- Front half of a toy robot's right shoulder. The shoulder swings on the torso, and the upper arm lifts sideways in it from 0 to 125 degrees.
- Datum: the lift axis on the seam between the halves; x outward along the swing axis, y to the rear, z up.
- Torso: outer face a flat cone, which falls back 2 degrees from x = -10.7 on the swing axis to -10.84 at the hole's edge; wall 2 mm, its inner face parallel; hole 8.2 mm. An 8 × 1.5 mm O-ring behind the wall gives friction.
- Upper arm: 8.9 mm wide, 6.2 mm thick, with a disc of 8.3 mm radius. Its hub, 7.4 mm across with a 4.2 mm bore, bears forward at y = -2. A 4 × 1.5 mm O-ring round the lift axis, between the arm's web at y = 1 and the rear half, gives friction.
- Rear half: meets this one at y = 0, and on the lift axis at y = 2.2. A driver reaches only from behind.
- Loads, shared with the rear half: a 67 N pull down the arm; 20 N at the hand, 51 mm from the axis, against either stop.
- 100,000 a year, indoors.

This half must carry the arm and show no screw, so it is a moulded ABS shell with 1.5 mm walls and a 2 mm front.

A pivot of 4 mm, with a 1.6 mm pilot for the screw from behind, rises from the front wall to y = 2.2. Crossed ribs 1.2 mm thick brace it up to y = -2, where the arm's hub bears. The 67 N pull acts 2 mm above them: 67 × 2 / 6.1 = 22 MPa, even without help from the rear half.

The ends of the arm's slot are the stops. The upper one is worked harder: 20 N at the hand gives 20 × 51 / 11.4 = 89 N at the shell's edge. The slot's sides lean 3 degrees for the mould.

Half of the swing peg is moulded on: an 8 mm neck, a 17 mm step outside the torso and a 12 mm flange inside, placed to squeeze the O-ring to 1.2 mm. A 1.4 mm pin aligns the rear half.

The model, in CadQuery:

```python
"""Right shoulder front. It is drawn as the left one, with x outward, and mirrored at the end: in the result x runs inward, to the torso."""

import math
import cadquery as cq

WALL = 2.0
ARM_WALL = 1.5
DRAFT, RIB_DRAFT = 1.0, 0.6
SHUT_LEAN = 3  # of the sides of a notch or window, where the mould's core shuts on its cavity
PLAY = 0.2
PILOT_D = 1.6
RIB_T = 1.2
SOCKET_X = -10.7
BALL_X, BALL_STEP_X, BALL_END_X, BALL_DEPTH = -3.2, -8, -10.1, 12
BALL_ROWS = [(0, 0.3, 14.1), (0.33, 0.3, 13.7), (0.7, -0.4, 12.2), (1, -2.1, 9.7)]  # share of the depth, centre z, radius
BALL_COLLAR, BALL_EDGE = (10.3, 12.6), 2.5
PEG_D, PEG_FLANGE_D, PEG_STEP_D, PEG_END_X = 8, 12, 17, -15.9
RING_GAP = 1.2  # an O-ring, squeezed by a fifth, gives each hinge of the arm its friction
PEG_RING_X = SOCKET_X - WALL - 0.17 - RING_GAP / 2  # inside the torso, between its wall and the flange
LIFT_RANGE = 125
LINK_W = 9
LINK_T = 6.2
DISC_WEB = 2
HUB_Y = -2
HUB_D = 7.4
PIVOT_D = 4
LIFT_SEAT_Y = DISC_WEB / 2 + RING_GAP  # where the two bosses of a shoulder meet
SHOULDER_PIN = (-5.6, 9.8)


def slope(degrees):
    return math.tan(math.radians(degrees))


def pin(at, d, length, taper):
    """A round pin toward the front, d across where it starts; it widens by taper degrees a side."""
    return cq.Solid.makeCone(d / 2, d / 2 + length * slope(taper), length, cq.Vector(*at), cq.Vector(0, -1, 0))


def widened(corners, by):
    """The corners of a counterclockwise polygon moved out square to its sides."""
    points = [cq.Vector(*c) for c in corners]
    normals = [(b - a).normalized().cross(cq.Vector(0, 0, 1)) for a, b in zip(points, points[1:] + points[:1])]
    moved = [p + (m + n) * (by / (1 + m.dot(n))) for p, m, n in zip(points, normals[-1:] + normals, normals)]
    return [(p.x, p.y) for p in moved]


def shoulder_hull(inset=0.0):
    """A half shoulder as a solid body; with an inset, the room inside it."""
    rows = []
    for share, z, radius in BALL_ROWS:
        r, depth = radius - inset * (1 - 0.3 * share), share * (BALL_DEPTH - inset)
        step = BALL_STEP_X + inset + depth * slope(2)
        rows.append(
            cq.Workplane("XZ", origin=(0, -depth, 0))
            .moveTo(BALL_X, z - r)
            .threePointArc((BALL_X + r, z), (BALL_X, z + r))
            .lineTo(step, z + r - 0.3)
            .lineTo(step, z - r + 0.3)
            .close()
            .val()
        )
    hull = cq.Workplane(obj=cq.Solid.makeLoft(rows))
    if not inset:
        hull = hull.faces("<Y").edges("not <X").fillet(BALL_EDGE)

    end = BALL_END_X + inset
    front = (
        cq.Workplane("XY")
        .polyline([(end, 0), (end + 5, 0), (end + 5, -15), (end + 15 * slope(DRAFT), -15)])
        .close()
        .extrude(15, both=True)
    )
    collar = (
        cq.Workplane("YZ", origin=(end, 0, 0))
        .ellipse(BALL_COLLAR[0] - inset, BALL_COLLAR[1] - inset)
        .extrude(BALL_STEP_X - BALL_END_X + 1)
        .intersect(front)
    )
    return hull.union(collar)


def shoulder_slot():
    """The slot that the link swings in; its ends are the stops. It opens toward the seam, for the mould's core to shut on its cavity."""
    half, lift = LINK_W / 2 - 0.05, math.radians(LIFT_RANGE)
    along, across = cq.Vector(math.sin(lift), -math.cos(lift)), cq.Vector(math.cos(lift), math.sin(lift))
    outer, inner = along * 16 + across * half, along * 2 + across * half
    corners = [(-half, -2), (-half, -18), (20, -18), (20, 18), (outer.x, outer.y), (inner.x, inner.y)]
    depth = LINK_T / 2 + PLAY
    return (
        cq.Workplane("XZ")
        .polyline(widened(corners, depth * slope(SHUT_LEAN)))
        .close()
        .workplane(offset=depth)
        .polyline(corners)
        .close()
        .loft(ruled=True)
    )


def rib(length, width, depth):
    """A rib of the hub, from HUB_Y to the floor."""
    grow = 2 * depth * slope(RIB_DRAFT)
    return (
        cq.Workplane("XZ", origin=(0, HUB_Y, 0))
        .rect(length, width)
        .workplane(offset=depth)
        .rect(length + grow, width + grow)
        .loft(ruled=True)
    )


def pilot_hole(y, depth):
    """The pilot of a thread-forming screw, with its lead-in."""
    lead = 0.3
    return (
        cq.Workplane("XY")
        .polyline([
            (0, y),
            (PILOT_D / 2 + lead, y),
            (PILOT_D / 2, y - lead),
            (PILOT_D / 2 - depth * slope(RIB_DRAFT), y - depth),
            (0, y - depth),
        ])
        .close()
        .revolve(360, (0, 0, 0), (0, 1, 0))
    )


def make_left_shoulder_front():
    (x, z), floor = SHOULDER_PIN, BALL_DEPTH - WALL
    room = shoulder_hull(ARM_WALL).intersect(cq.Workplane("XY").box(80, 2 * floor, 80))
    half = shoulder_hull().cut(room).cut(shoulder_slot())

    # Half of the peg that the torso holds: a step bears on the torso, and the flange on the O-ring inside it
    root, step, behind = BALL_END_X + 0.8, SOCKET_X - 0.13, PEG_RING_X - RING_GAP / 2
    peg = (
        cq.Workplane("XZ")
        .polyline([
            (PEG_END_X, 0),
            (root, 0),
            (root, PEG_STEP_D / 2),
            (step + 0.06, PEG_STEP_D / 2),
            (step, PEG_D / 2),
            (behind + 0.01, PEG_D / 2),
            (behind - 0.02, PEG_FLANGE_D / 2),
            (PEG_END_X + 0.17, PEG_FLANGE_D / 2),
        ])
        .close()
        .revolve(180, (0, 0, 0), (1, 0, 0))
    )
    half = half.union(peg)

    # The screw draws the rear boss onto the pivot's end; the link and its O-ring lie between that boss and four ribs. A pin clocks the halves
    post = shoulder_hull(ARM_WALL / 2).intersect(cq.Workplane(obj=pin((x, 0, z), 3.4, BALL_DEPTH, DRAFT)))
    return (
        half.union(post)
        .union(cq.Workplane(obj=pin((0, LIFT_SEAT_Y, 0), PIVOT_D, LIFT_SEAT_Y + floor, RIB_DRAFT)))
        .union(rib(HUB_D, RIB_T, floor + HUB_Y))
        .union(rib(RIB_T, HUB_D, floor + HUB_Y))
        .cut(pilot_hole(LIFT_SEAT_Y, LIFT_SEAT_Y + floor))
        .union(cq.Workplane(obj=pin((x, 1.8, z), 1.4, 1.8, DRAFT)))
    )


result = make_left_shoulder_front().mirror("YZ")
```
